The head of a whale-shaped wooden tissue box, 122 mm long and 100 mm wide outside, needs a bottom that carries 60 g of tissues and ties four upright walls together; 300 are needed a year. Measured from the nose end, the centreline and the table, the walls' lower edges sit 3 mm up, and their inner faces lie at 6 and 114 mm along and 44 mm to either side; the walls are rosewood with level grain and are glued on, and the tissues need the space from 10 mm above the table upward. The box stands indoors at 30 to 70% humidity, is wiped with a damp cloth, and passes a leaning hand's 100 N through its walls to the table.

The walls need a flat seat and something to locate them while the glue sets. A rosewood plate of 122 x 100 mm does both. It is 3 mm thick under the walls and has a 2 mm raised field of 107.6 x 87.6 mm between them, which leaves 0.2 mm all round for glue. The field sits 1 mm toward the nose, because the rear wall is the thicker one.

The grain runs lengthwise, so the end walls hold the floor across 100 mm of its grain. Quartersawn stock moves least in that direction. I still estimate 2.6 MPa of strain stress against a strength of 4 to 6 MPa, which is to be tested.

The whole shape is routed from above, since the rebate is open at every edge. The lower edges are then eased by 0.5 mm, and the outer corners have a 1 mm radius.

CAD program (FreeCAD, mm):

```python
"""Floor. Quartersawn, because it is glued to the end walls across its grain.

The origin lies on the table and the centreline, 61 mm from the nose end; x runs toward the rear wall.
"""

import FreeCAD as App
import Part
from FreeCAD import Vector

SIZE = 100  # height and width of the whale
EASE = 0.5  # chamfer on the edges that a hand meets
CORNER_R = 1  # outer corners
HEAD_L = 122
FLOOR_T = 3
WALL_T = 6
REAR_T = 8  # the rear wall, thicker than the others
FLOOR_FIELD_H = 2  # raised field of the floor, which stands inside the walls
FIELD_R = 2
GLUE_GAP = 0.2  # round the floor's field


def field(play):
    """The outline of what stands inside the walls."""
    return Part.makePlane(
        HEAD_L - WALL_T - REAR_T - 2 * play,
        SIZE - 2 * (WALL_T + play),
        Vector(-HEAD_L / 2 + WALL_T + play, -SIZE / 2 + WALL_T + play, 0),
    )


def upright_edges(shape):
    """The vertical edges of a block."""
    return [e for e in shape.Edges if e.BoundBox.ZLength > 1]


floor = Part.makeBox(HEAD_L, SIZE, FLOOR_T, Vector(-HEAD_L / 2, -SIZE / 2, 0))
floor = floor.makeFillet(CORNER_R, upright_edges(floor))
underside = min(floor.Faces, key=lambda f: f.CenterOfMass.z)
floor = floor.makeChamfer(EASE, underside.Edges)

raised = field(GLUE_GAP).extrude(Vector(0, 0, FLOOR_FIELD_H))
raised = raised.makeFillet(FIELD_R, upright_edges(raised))
raised.translate(Vector(0, 0, FLOOR_T))

result = floor.fuse(raised).removeSplitter()
Part.show(result)
```
